Each stator slot of a servo motor needs a closure that keeps the wires from the bore and insulates them from the tooth tips.

From the shaft axis: the tooth tips' outer faces lie at 30.2 mm, with a 2.4 mm mouth between them. The slot is 5.8 mm wide there, with its corners rounded to 0.3 mm, and widens by 0.35 mm per mm outward. A 0.25 mm liner covers both side walls, but only from 30.5 outward. The stack is 132 mm long and the liner stands 3 mm out at each end. The closure slides in lengthwise after winding, and resin then sets everything. Every bit of height costs room for copper.

The winding runs at 100 °C in normal duty and 140 °C at the highest rating. 90,000 a year.

A flat strip would leave a bare gap beside the tooth tips, where the liner stops short. So the closure is a channel: its base spans the mouth, and its legs run up inside the liner and lap it by 2.2 mm.

The film is 0.35 mm thick, which leaves the channel's inside free for wires. The base is about 5.3 mm wide, so it reaches some 1.4 mm over each tooth tip. The legs follow the slot's widening walls and end at 32.7 mm. The bends have a 0.7 mm outside radius, which clears the rounded corners of the slot.

It is sawn from formed channel to 138 mm, as long as the liner, so insulation reaches 3 mm past the iron at both ends.

The material is PET. That suits 100 °C but not 140 °C, since plain PET is good to about 130 °C. For the highest rating the same channel must be formed from a class F laminate.

The part in FreeCAD (millimetres):

```python
"""Slot wedge. A channel that lies on the tooth tips; its legs lap the liner from inside by over 2."""

import math
import FreeCAD as App
import Part
from FreeCAD import Vector

SLOTS = 18
STATOR_TOOTH = 4.8
STATOR_TIP = 30.2
STATOR_LINER = 0.25
STATOR_WEDGE = 2.5
STATOR_LENGTH = 132
STATOR_CUFF = 3
WEDGE_FILM = 0.35
SLOT_PITCH = 360 / SLOTS


def lean(height, angle):
    return height * math.tan(math.radians(angle))


def mirrored(half):
    return half + [(x, -y) for x, y in half[::-1]]


def half_slot(radius, inset=0.0):
    """Half the width of a slot between parallel teeth."""
    return lean(radius, SLOT_PITCH / 2) - (STATOR_TOOTH / 2 + inset) / math.cos(math.radians(SLOT_PITCH / 2))


LINER_LONG = STATOR_LENGTH + 2 * STATOR_CUFF
WEDGE_BEND = 2 * WEDGE_FILM  # outside radius


def slot_band(inset, start, end, corner):
    """The part of a slot between two radii, inset from its walls, with round corners toward the bore."""
    outline = mirrored([(start, -half_slot(start, inset)), (end, -half_slot(end, inset))])
    points = [Vector(x, y, 0) for x, y in outline]
    band = Part.Face(Part.makePolygon(points + points[:1])).extrude(Vector(0, 0, LINER_LONG))
    corners = [
        e for e in band.Edges
        if abs(e.CenterOfMass.x - start) < 1e-4 and abs(e.CenterOfMass.z - LINER_LONG / 2) < 1e-4
    ]
    return band.makeFillet(corner, corners)


top = STATOR_TIP + STATOR_WEDGE
wedge = slot_band(STATOR_LINER, STATOR_TIP, top, WEDGE_BEND)
wedge = wedge.cut(slot_band(STATOR_LINER + WEDGE_FILM, STATOR_TIP + WEDGE_FILM, top, WEDGE_BEND - WEDGE_FILM))

result = wedge
Part.show(result)
```
